The base is the frame of a ball-screw sliding table in a dusty workshop, 500 a year; from its underside, centreline and motor end it carries two 20 mm rails at ±60, 29.5 up, with M5 screws every 60 from 30, one rail needing a true inner side face 3.5 high, and a bearing block with a 73 × 22 foot at the same level, 70 along, with M6 screws at ±30 and 6 mm dowels at ±15 standing 8 out of it. End plates 150 wide and 480 apart are held by M8 screws at 0 and ±60, 15 up, and located by 3 mm dowels at ±71.25, 3.75 up. The machine bed's M6 screws come from below, 30 apart across but anywhere along, and the loads are 2,450 N down and at worst 5,100 N of thrust, 22.5 above the block's foot.

Bed screws that may sit anywhere along the base call for continuous slots, so it is a sawn length of extruded 6063-T6, 150 × 30 mm; 240 m a year justifies a die. There are five below at 30 mm pitch. Four of the five above fall under the rail and block screws, so those need only slot nuts. Five 6.8 mm cores come with the section, and three are tapped M8, 20 deep, at each end.

Rail seats and block seat are milled 0.5 deep in one plane, because an extruded face isn't true enough. A raised land on the profile supplies the metal for the 3.5 mm rail shoulder. The other seat is 21 wide, so its rail can be shifted 0.5 each way.

The middle chambers have a thick roof, 9.5 after milling, which takes the whole 8 mm of the block's dowels. Less the chamfers, 5,100 N gives 2,550 / (6 × 7.4) = 57 MPa.

The model, in build123d:

```python
"""Base."""

import math
from build123d import *

TAP_DRILL = {3: 2.5, 4: 3.3, 5: 4.2, 6: 5.0, 8: 6.8}
DRILL_ANGLE = 140
EDGE = 0.5  # chamfer on outer edges, and lead-in of seats
MOUTH = 0.3  # chamfer on the mouths of holes
DOWEL_DRILL, DOWEL_REAM, DOWEL_SLIP = {3: 2.8, 6: 5.8}, {3: 2.99, 6: 5.98}, {3: 3.02, 6: 6.03}
DOWEL_IN, REAM_ROOM = 6, 0.5
BASE_W, BASE_H, BASE_L, BASE_R = 150, 30, 480, 2
CELL = 30
SLOT_W, SLOT_LIP, SLOT_DEPTH = 8.2, 3, 9
SLOT_HALF = [(5.1, 0), (5.1, -1), (SLOT_W / 2, -1), (SLOT_W / 2, -SLOT_LIP), (8, -SLOT_LIP), (8, -5.2), (4.2, -SLOT_DEPTH)]
VOID_HALF = [(4, 11.5), (4, 8.5), (7.5, 5), (7.5, -5), (4, -8.5), (4, -11.5)]  # chambers between the cores
MIDDLE_VOID_HALF = VOID_HALF[2:]  # the middle two have a roof 10 thick for the bearing block's dowels
PROFILE_R = 0.4
CORE_Z = BASE_H / 2
END_SCREW_X = (-2 * CELL, 0, 2 * CELL)
END_THREAD = 20  # depth of the M8 threads in the cores
PLATE_DOWEL, DOWEL_X, DOWEL_Z = 3, 71.25, 3.75  # they put the end plates' bores on the screw axis
SEAT_W, SEAT_DEPTH = 21, 0.5  # rail seats, milled in one plane; the second rail can be set 0.5 each way on its seat
SEAT_Z = BASE_H - SEAT_DEPTH
RAIL_X = 2 * CELL
RAIL_W = 20
DATUM_X = RAIL_X - RAIL_W / 2
DATUM_W, DATUM_H, DATUM_STOCK = 12, 3.5, 0.5
SEAT_X = (-RAIL_X, DATUM_X + SEAT_W / 2)
AXIS_Z = 52
BLOCK_W = 73
BLOCK_T = 22
BLOCK_Y = 70
BLOCK_SEAT_ROOM, BLOCK_SEAT_R = 1.5, 2.5  # its seat is milled level with the rail seats
BLOCK_DOWEL, BLOCK_DOWEL_X, BLOCK_DOWEL_DEPTH = 6, CELL / 2, 11  # they key the thrust into the base
SIDES = (-1, 1)
TO_MOTOR, TO_FAR = -1, 1
ON_FLOOR = (Align.CENTER, Align.CENTER, Align.MIN)
BASE_DOWELS = [(side * BLOCK_DOWEL_X, BLOCK_Y) for side in SIDES]


def facing(way, y, x=0, z=AXIS_Z):
    """Lays a piece's z along the table, toward the motor or the far end, with its y up."""
    return Plane((x, y, z), x_dir=(-way, 0, 0), z_dir=(0, way, 0)).location


def both_halves(half):
    """An outline, anticlockwise, from its right half listed from the top down."""
    return [(-x, y) for x, y in half] + half[::-1]


def point_length(d):
    return d / 2 / math.tan(math.radians(DRILL_ANGLE / 2))


def turned(*points):
    """A solid of revolution about z from its (radius, z) outline."""
    with BuildPart() as solid:
        with BuildSketch(Plane.XZ):
            Polygon(*points, align=None)
        revolve(axis=Axis.Z)
    return solid.part


def blind_hole(d, depth, drill, drill_depth):
    """The room of a tapped or reamed hole under z = 0, with its chamfer and the drill's point."""
    return turned((0, 0), (d / 2 + MOUTH, 0), (d / 2, -MOUTH), (d / 2, -depth), (drill / 2, -depth),
                  (drill / 2, -drill_depth), (0, -drill_depth - point_length(drill)))


def dowel_hole(size, fit=DOWEL_REAM, depth=DOWEL_IN):
    return blind_hole(fit[size], depth, DOWEL_DRILL[size], depth + REAM_ROOM)


def base_section():
    """The extruded profile: five slots above, five below, one in each side, five cores, four chambers and the datum's land."""
    with BuildSketch() as section:
        with Locations((0, CORE_Z)):
            RectangleRounded(BASE_W, BASE_H, BASE_R)
        with Locations((DATUM_X - DATUM_W, SEAT_Z)):
            Rectangle(DATUM_W + DATUM_STOCK, DATUM_H, align=Align.MIN)
        mouths = [Location((k * CELL, z), turn) for k in range(-2, 3) for z, turn in ((BASE_H, 0), (0, 180))]
        mouths += [Location((side * BASE_W / 2, CORE_Z), -90 * side) for side in SIDES]
        with Locations(*mouths):
            Polygon(*both_halves(SLOT_HALF), align=None, mode=Mode.SUBTRACT)
        fillet(section.vertices().filter_by(lambda v: abs(v.X) < DOWEL_X or abs(v.Y - CORE_Z) < CORE_Z - DOWEL_Z), PROFILE_R)
        for half, apart in ((MIDDLE_VOID_HALF, CELL), (VOID_HALF, 3 * CELL)):
            with BuildSketch(mode=Mode.PRIVATE) as chamber:
                Polygon(*both_halves(half), align=None)
                fillet(chamber.vertices(), BASE_R)
            with Locations((0, CORE_Z)), GridLocations(apart, 0, 2, 1):
                add(chamber.sketch, mode=Mode.SUBTRACT)
        with Locations((0, CORE_Z)), GridLocations(CELL, 0, 5, 1):
            Circle(TAP_DRILL[8] / 2, mode=Mode.SUBTRACT)
    return section.sketch


def block_seat_outline():
    with BuildSketch() as outline, Locations((0, BLOCK_Y)):
        RectangleRounded(BLOCK_W + BLOCK_SEAT_ROOM, BLOCK_T + BLOCK_SEAT_ROOM, BLOCK_SEAT_R)
    return outline.sketch


with BuildPart() as base:
    extrude(Plane.XZ * base_section(), BASE_L, dir=(0, 1, 0))
    with Locations(*[(x, BASE_L / 2, SEAT_Z) for x in SEAT_X]):
        Box(SEAT_W, BASE_L, DATUM_H, align=ON_FLOOR, mode=Mode.SUBTRACT)
    chamfer(base.edges().filter_by(Axis.Y).group_by(Axis.Z)[-1].sort_by(Axis.X)[-1], EDGE)
    extrude(Pos(0, 0, SEAT_Z) * block_seat_outline(), SEAT_DEPTH, mode=Mode.SUBTRACT)
    with Locations((0, 0, SEAT_Z)), Locations(*BASE_DOWELS):
        CounterSinkHole(DOWEL_SLIP[BLOCK_DOWEL] / 2, DOWEL_SLIP[BLOCK_DOWEL] / 2 + MOUTH, BLOCK_DOWEL_DEPTH, 90)
    for end in (facing(TO_MOTOR, 0, z=0), facing(TO_FAR, BASE_L, z=0)):
        with Locations(*[end * Pos(x, CORE_Z) for x in END_SCREW_X]):
            CounterSinkHole(8 / 2, 8 / 2 + MOUTH, END_THREAD, 90)
        with Locations(*[end * Pos(side * DOWEL_X, DOWEL_Z) for side in SIDES]):
            add(dowel_hole(PLATE_DOWEL), mode=Mode.SUBTRACT)

result = base.part
```
